- Joins the tool half of a robot's hand changer to the frame of a take-out tool.
- Datum: the changer's axis on the face where it sits; x horizontal, y up.
- Changer: 168 mm across, 16 mm high. Six M6 screws on a 150 mm circle, the first at 30 degrees, reach 8.5 mm past the datum face. Two 6 mm dowels at (0, ±58.5) reach 5 mm past it.
- The robot's locking disc, 97 mm across, turns up to 5 mm past the datum face.
- Frame: two upright 25 mm profiles at x = ±85, with 6 mm slots and M5 nuts at y = ±80.
- Contact block, 52 x 14 mm, on two M3 screws at (±13, 94). It is 20 mm high over its pins, which must end level with the changer's far face.
- Load: 300 N and 40 N m. Dry factory air.
- 60 a year.

Two heights are asked of this plate. The M6 screws need 8.5 mm of thread, so it is 10 mm thick under the changer. The contact block is 20 mm high and must end level with a 16 mm changer, so its seat lies 4 mm lower. I therefore mill the plate to 6 mm everywhere except for a round seat of 168 mm.

The 40 N m reaches the frame as about 125 N at each M5 screw (40 / 0.16 / 2), which 6 mm carries easily. A pocket of 104 mm, 6 mm deep, gives the locking disc room and leaves a 4 mm floor. The dowel holes are 6.05 mm with a lead-in, so the changer slips on and still sits in one place. At 210 x 205 mm the plate covers both profiles and the contact block. An 18 mm window lies 39 mm below the middle. 6061 mills well and takes the black anodising.

The model, in CadQuery:

```python
"""Mounting plate. z = 0 is its back, where the changer sits; the front is at -z."""

import math
import cadquery as cq

LEAD_IN = 0.5
CLEAR = {3: 3.4, 4: 4.5, 5: 5.5, 6: 6.6}
MEMBER_U = (-680, -333, -100, 70, 265, 670)
PLATE_W = 210
PLATE_H = 205
PLATE_T = 10
PLATE_R = 3
PLATE_HOLES = (MEMBER_U[3] - MEMBER_U[2], 160)
PLATE_SEAT_H, PLATE_POCKET_DEPTH, DOWEL_HOLE = 4, 6, 6.05
PLATE_WINDOW, PLATE_WINDOW_V = 18, -39
BOLT_CIRCLE, BOLT_START = 150, 30
CHANGER_D = 168
CHANGER_BORE = 104
DOWEL_CIRCLE = 117
DOWEL_START = 90
CONTACTS_V = 94
CONTACTS_HOLES = 26


def polar(radius, angle):
    return radius * math.cos(math.radians(angle)), radius * math.sin(math.radians(angle))


def ring_of(circle, count, start):
    return [polar(circle / 2, start + 360 * k / count) for k in range(count)]


PLATE_SCREWS = [(i * PLATE_HOLES[0] / 2, j * PLATE_HOLES[1] / 2) for i in (-1, 1) for j in (-1, 1)]
CHANGER_SCREWS = ring_of(BOLT_CIRCLE, 6, BOLT_START)
DOWELS = ring_of(DOWEL_CIRCLE, 2, DOWEL_START)
CONTACTS_SCREWS = [(i * CONTACTS_HOLES / 2, CONTACTS_V) for i in (-1, 1)]

result = (
    cq.Workplane("XY")
    .workplane(offset=-PLATE_T)
    .rect(PLATE_W, PLATE_H)
    .extrude(PLATE_T - PLATE_SEAT_H)
    .edges("|Z")
    .fillet(PLATE_R)
    .faces(">Z")
    .workplane(origin=(0, 0, 0))
    .circle(CHANGER_D / 2)
    .extrude(PLATE_SEAT_H)  # the changer's seat
    .faces(">Z")
    .workplane(origin=(0, 0, 0))
    .circle(CHANGER_BORE / 2)
    .cutBlind(-PLATE_POCKET_DEPTH)  # room for the robot half's disc
    .pushPoints([(0, PLATE_WINDOW_V)])
    .hole(PLATE_WINDOW)
    .pushPoints(PLATE_SCREWS)
    .hole(CLEAR[5])
    .pushPoints(CHANGER_SCREWS)
    .hole(6)
    .pushPoints(DOWELS)
    .cskHole(DOWEL_HOLE, DOWEL_HOLE + 2 * LEAD_IN, 90)
    .pushPoints(CONTACTS_SCREWS)
    .hole(3)
)
```
